Each side of a busway body is a 2.5 mm steel channel that opens outwards, and this part props its two flanges apart where web slings lift the section, with 555 N on each of the four props in use. Measured from the face of the channel's web, the flanges reach out 33.5 mm; they stand 265 mm apart inside, with 2.5 mm radii in the corners, and the part sits midway between two lines of M6 fasteners 100 mm apart along the body, whose flanges are 14 mm across. It is exposed to fire and building air, and the yearly need is 6,000.

A prop that is fixed along the web wants two lines of contact, so I use a small channel with its open side to the web. Welded on, the two make a closed box. It is 2.5 mm DC01, laser cut and bent with a gooseneck punch, and coated after welding.

The section is 40 x 32 mm. The width leaves 30 mm to each fastener's axis, and the depth stays 1.5 mm inside the flange tips, so nothing outside catches on it. The length of 264 mm gives 1 mm of play for fitting. The corners of the legs are clipped by 3 mm to clear the 2.5 mm radii. Stress is no issue: 555 N on about 224 mm² at the clipped ends is 2.5 MPa.

The part in build123d (millimetres):

```python
"""Stiffener, drawn lying on its back: X runs along its length, and the face of the body channel's web is at Z = 32."""

from build123d import *

PLAY = 1  # where a cut piece lies between bends
SHELL = SHELL_T, SHELL_R = 2.5, 2.5  # sheet and inside bend radius
BODY_H = 275
SIDE_H = BODY_H - 2 * SHELL_T
STIFFENER_W, STIFFENER_D, STIFFENER_H = 40, 32, SIDE_H - 2 * SHELL_T - PLAY
STIFFENER_CLIP = 3  # clears the channel's bend radius


def folded(sheet, *corners):
    """Section of a bent sheet, from the corners of its outside taken anticlockwise."""
    thickness, radius = sheet
    with BuildSketch() as section:
        with BuildLine():
            FilletPolyline(*corners, radius=radius + thickness)
            offset(amount=thickness, side=Side.LEFT)
        make_face()
    return section.sketch


def channel(sheet, width, depth):
    """U section with its back on the sketch's x axis."""
    return folded(sheet, (-width / 2, depth), (-width / 2, 0), (width / 2, 0), (width / 2, depth))


with BuildPart() as stiffener:
    with BuildSketch(Plane.YZ):
        add(channel(SHELL, STIFFENER_W, STIFFENER_D))
    extrude(amount=STIFFENER_H / 2, both=True)
    chamfer(stiffener.edges().filter_by(Axis.Y).group_by(Axis.Z)[-1], STIFFENER_CLIP)

result = stiffener.part
```
